Design the end piece that fixes an arm tube to a robot's elbow shaft. The shaft is 22 mm in diameter, with a seat 48 mm long. The tube is stainless steel, 52 mm outside with a 1.5 mm wall. It runs at right angles to the shaft, centred on the seat, with its centre line 38 mm beside the shaft's axis, and it starts 24 mm from that axis along the arm. The joint to the tube is permanent and airtight. On the side away from the arm, a separate cap closes round the shaft with four M5 screws, 15.5 mm either side of the axis and 18 mm either side of the seat's middle. It must leave 0.6 mm between the halves. The arm pushes and pulls with 1,225 N, and the piece must be light. Product may pass below, so no paint. 300 a year.

The shape blends a clamp block into an offset round end. Milling that from solid 300 times a year wastes most of the block. It is investment cast in stainless 304, which welds to the tube and needs no paint, and only the clamp face, bore and threads are milled.

The block is 48 mm wide, the full seat. Its face stops 0.3 mm short of the shaft's axis, half of the gap, so the screws always grip. Four M5 threads are 8 mm deep. At 3 N m each screw pulls about 3,000 N, so the four outdo the arm's 1,225 N many times over.

The round end is 52 mm like the tube, and closes it. A hollow spigot 48.4 mm in diameter and 8 mm long slips into the tube, centres it and backs the weld. Its 3 mm wall saves mass. The closed end slopes back by 25° from the clamp face, and a 4 mm cove leads from the round end into the block.

The model, in build123d:

```python
"""Elbow lug."""

import math
from build123d import *

LEAD = 0.5  # the cove stops this far short of the tube
SPIGOT_L = 8
SPIGOT_WALL = 3
SPIGOT_PLAY = 0.3
LOWER_D = 52
LOWER_WALL = 1.5
LOWER_OFFSET = 38
SHAFT_D = 22
LUG_W, LUG_HALF, LUG_BLEND, LUG_CORNER, CLAMP_GAP = 48, 20, 4, 9, 0.6
ELBOW_MITRE = 25
CAP_SCREW = (15.5, 18)
TAP_DRILL = {4: 3.3, 5: 4.2, 6: 5, 8: 6.8, 12: 10.2}
LUG_THREAD = (5, 8, 10)


def tan(angle):
    return math.tan(math.radians(angle))


LUG_END_X = LUG_HALF + LUG_BLEND
CAP_HOLES = [(i * CAP_SCREW[0], k * CAP_SCREW[1]) for i in (-1, 1) for k in (-1, 1)]


def outline(corners, plane=Plane.XY):
    """A polygon through corners (x, y) or (x, y, radius)."""
    points = [c[:2] for c in corners]
    turning = sum(a[0] * b[1] - b[0] * a[1] for a, b in zip(points, points[1:] + points[:1]))
    with BuildSketch(plane) as sketch:
        Polygon(*(points if turning > 0 else points[::-1]), align=None)
        for x, y, radius in (c for c in corners if len(c) == 3):
            fillet(sketch.vertices().sort_by_distance((x, y, 0))[0], radius)
    return sketch.sketch


def section(points):
    """The half section (radius, z) of a round piece."""
    return outline(points, Plane.XZ)


def tapped(size, thread, drill):
    """A blind tapped hole, down from z = 0."""
    r, core = size / 2, TAP_DRILL[size] / 2
    with BuildPart() as hole:
        revolve(section([(0, 0), (r, 0), (r, -thread), (core, -thread), (core, -drill), (0, -drill - core / tan(59))]), Axis.Z)
    return hole.part


def spigot(radius, floor):
    """The half section of a hollow weld spigot that stands on z = 0 and is solid up to floor."""
    inside = radius - SPIGOT_WALL
    return [(radius, 0, 0.5), (radius, SPIGOT_L - 1), (radius - 1, SPIGOT_L), (inside, SPIGOT_L), (inside, floor, 2), (0, floor)]


def lower_spigot_r(wall):
    return LOWER_D / 2 - wall - SPIGOT_PLAY


def tube_end(wall):
    """The round part of a lug, which blends into its block and ends in the tube's spigot, along +x."""
    r, block = LOWER_D / 2, -LUG_BLEND
    on_axis = Location((LUG_END_X, LOWER_OFFSET, 0), (0, 90, 0))
    axis = Axis((0, LOWER_OFFSET, 0), (1, 0, 0))
    with BuildPart() as blend:
        with BuildSketch(Plane.XZ) as cove:
            with Locations((0, block)):
                Rectangle(r + LUG_BLEND, LUG_BLEND - LEAD, align=Align.MIN)
            with Locations((r + LUG_BLEND, 0)):
                Circle(LUG_BLEND, mode=Mode.SUBTRACT)
        revolve(on_axis * cove.sketch, axis)
        Box(4 * LUG_END_X, 2 * LOWER_OFFSET, LUG_W, mode=Mode.INTERSECT)
    with BuildPart() as end:
        revolve(on_axis * section([(0, -LUG_END_X - LUG_HALF), (r, -LUG_END_X - LUG_HALF), (r, 0), *spigot(lower_spigot_r(wall), 3)]), axis)
    return end.part, blend.part


def lug_hollow(wall, floor):
    """The lightening pocket behind a lug's spigot"""
    r = lower_spigot_r(wall) - SPIGOT_WALL
    with BuildPart() as hollow:
        revolve(Location((LUG_END_X, LOWER_OFFSET, 0), (0, 90, 0)) * section([(0, floor), (r, floor, 2), (r, SPIGOT_L), (0, SPIGOT_L)]), Axis((0, LOWER_OFFSET, 0), (1, 0, 0)))
    return hollow.part


def elbow_lug_casting(wall, stock=0):
    """Its clamp face looks along -x; the closed end of the tube slopes away from it."""
    split, top = CLAMP_GAP / 2 - stock, LOWER_OFFSET + LOWER_D
    with BuildPart() as lug:
        extrude(outline([(-LUG_HALF, -LUG_HALF), (LUG_HALF - LUG_CORNER, -LUG_HALF), (LUG_HALF, LUG_CORNER - LUG_HALF), (LUG_HALF, LOWER_OFFSET), (-LUG_HALF, LOWER_OFFSET)]), LUG_W / 2, both=True)
        add(tube_end(wall))
        knee = LUG_HALF + split / tan(ELBOW_MITRE)
        extrude(outline([(split, -top), (split, knee), ((top - LUG_HALF) * tan(ELBOW_MITRE), top), (-top, top), (-top, -top)]), LOWER_D, both=True, mode=Mode.SUBTRACT)
        add(lug_hollow(wall, -2), mode=Mode.SUBTRACT)
        Cylinder(SHAFT_D / 2 - stock, LOWER_D, mode=Mode.SUBTRACT)
    return lug.part


wall = LOWER_WALL

with BuildPart() as lug:
    add(elbow_lug_casting(wall))
    with Locations(*[Location((CLAMP_GAP / 2, y, z), (0, -90, 0)) for y, z in CAP_HOLES]):
        add(tapped(*LUG_THREAD), mode=Mode.SUBTRACT)

result = lug.part
```
